Keys of a saxophone turn on 4.5 mm brass shafts and are returned by needle springs. We need the piece on the shaft against which the needle pushes.

- Datum: the shaft's axis. The needle runs along the shaft, on the side toward the instrument's tube.
- Needles are 0.8, 1.1 or 1.5 mm thick. The 1.1 mm one lies 5 mm from the axis, the others 7 mm. At the point of contact the middle of the needle is 0.9 mm to one side of the axis.
- One design for all three.
- Push: up to about 12 N, on the heaviest needle.
- The needle must not slip off as the key swings up to 16.5 degrees, yet a repairer must be able to unhook it.
- The tube wall is 13 mm from the axis at the closest.
- Sweat and moisture.
- 21 per instrument, 63,000 a year.

At 63,000 a year this should be one stroke of a press, so it is a flat outline: an eye with a finger, blanked and pierced from 1.5 mm brass C260. It is silver-brazed to the shaft and nickel plated with the key.

The 4.6 mm hole leaves 0.1 mm for the braze. The finger reaches 9 mm from the axis, well short of the tube at 13 mm. Its working face lies 1.32 mm beside the axis, which just clears the 0.8 mm needle (0.9 + 0.4 = 1.3 mm). For thicker needles the same piece is brazed on turned by 2 to 3 degrees.

A 0.4 mm lip begins 8 mm out. The thickest needle reaches 7 + 0.75 = 7.75 mm, so it lies inside the lip and can still be lifted over it.

The finger is weakest where it leaves the eye, about 2 mm deep: 12 N × 3.8 mm / 0.97 mm³ = 47 MPa, which soft brass bears.

The model, in OpenSCAD:

```openscad
// Spring catch. The needle spring lies in the notch of the finger.

$fn = 96;

GAP = 0.1;
SHAFT_D = 4.5;
EYE_D = 7;
NEEDLE_D = 0.8;  // wire of the light needle spring
NEEDLE_SET = 0.9;
CATCH_T = 1.5;

face = NEEDLE_SET + 0.02 + NEEDLE_D / 2;

module catch() {
    linear_extrude(CATCH_T, center = true)
        difference() {
            union() {
                circle(d = EYE_D);
                polygon([
                    [0, EYE_D / 2],
                    [0, face],
                    [-8, face],
                    [-8.4, face - 0.4],
                    [-9, face - 0.4],
                    [-9, face + 1.6]
                ]);
            }
            circle(d = SHAFT_D + GAP);
        }
}

catch();
```
